In a surveying instrument each axis is locked to a steel drum and then nudged by a fine screw; this part links the two. From the drum's axis and mid-plane: the drum is 39.94 mm across and 14.1 mm long between shoulders. A pad, a 140 N spring and a push rod, all fitting a 9.5 mm bore, lie on one radius and press on the drum. Across that radius, 56 mm out, lies the cam that loads them. It has a 9.94 mm journal from 5 to 9 mm on the screw's side with a 13 mm head beyond, and a 3.54 mm pilot reaching 7 mm to the other side. The screw pushes on the cam's head, and a sprung plunger answers with up to 37 N on the opposite face, 9 mm from the radius. Locked, it must hold 0.9 N m; free, it must slip round the drum. We need 4,000 a year, for greased surroundings inside the housing.

The job is a closed collar with a stiff finger, cut from flat bar: 14 mm thick, so it floats 0.1 mm between the drum's shoulders. A closed ring lets the spring's reaction press the far side of the bore on the drum too, so two faces rub: 2 × 0.16 × 140 × 0.020 = 0.9 N m.

The collar is 52 mm outside and 40 mm inside, a 6 mm wall. The finger is 18 mm wide and ends 64 mm out. One reamed 9.5 mm bore runs from its tip into the collar, so pad, spring and rod all slide in from outside. The cam's 10 mm seat crosses it, and a 3.6 mm hole beyond takes the pilot, so the cam is held on both sides of the rod.

Milling from 6061-T6 suits a few thousand pieces whose bores matter more than their outline. Hard anodising gives the collar a wearing face against the steel drum. Both mouths of the collar are chamfered to start on the drum.

CAD program (CadQuery, mm):

```python
"""Clamp arm."""

import math
import cadquery as cq

LEAD_IN = 0.5
LEAD_IN_ANGLE = 60
ARM_R = 56
ARM_T = 14
DRUM_D = 40
COLLAR_D = 52
ROD_D = 9.5
CAM_D = 10
CAM_FLOOR = -5.3
ARM_BACK = -9
ARM_FACE = 9
CAM_PILOT = 3.6
CAM_PILOT_END = -7


def tan(degrees):
    return math.tan(math.radians(degrees))


ARM_END = ARM_R + ARM_T / 2 + 1

# Collar and arm, blended where they meet
bar = (
    cq.Workplane("XY")
    .box(ARM_END, ARM_FACE - ARM_BACK, ARM_T, centered=(False, False, True))
    .translate((0, ARM_BACK, 0))
    .edges("|Z and >X")
    .fillet(2)
)
root_x = math.sqrt((COLLAR_D / 2) ** 2 - ARM_FACE**2)
arm = (
    cq.Workplane("XY")
    .circle(COLLAR_D / 2)
    .extrude(ARM_T / 2, both=True)
    .union(bar)
    .edges(cq.selectors.BoxSelector((root_x - 1, ARM_BACK - 1, -1), (root_x + 1, ARM_FACE + 1, 1)))
    .fillet(8)
)

# Drum bore, with a lead-in at both mouths
lead_depth = LEAD_IN / tan(LEAD_IN_ANGLE / 2)
bore = (
    cq.Workplane("XZ")
    .polyline(
        [
            (0, -ARM_T / 2),
            (DRUM_D / 2 + LEAD_IN, -ARM_T / 2),
            (DRUM_D / 2, -ARM_T / 2 + lead_depth),
            (DRUM_D / 2, ARM_T / 2 - lead_depth),
            (DRUM_D / 2 + LEAD_IN, ARM_T / 2),
            (0, ARM_T / 2),
        ]
    )
    .close()
    .revolve(360, (0, 0, 0), (0, 1, 0))
)

# Cam hole and its pilot, from the face of the arm
cam_plane = cq.Workplane("XZ", origin=(ARM_R, ARM_FACE, 0))
cam = cam_plane.circle(CAM_D / 2).extrude(ARM_FACE - CAM_FLOOR)
pilot = cam_plane.circle(CAM_PILOT / 2).extrude(ARM_FACE - CAM_PILOT_END + 0.2, combine=False)

# Rod hole, from the end of the arm into the drum bore
rod = (
    cq.Workplane("YZ", origin=(ARM_END, 0, 0))
    .circle(ROD_D / 2)
    .extrude(-(ARM_END - DRUM_D / 2 + 3))
)

result = arm.cut(bore).cut(cam).cut(pilot).cut(rod)
```
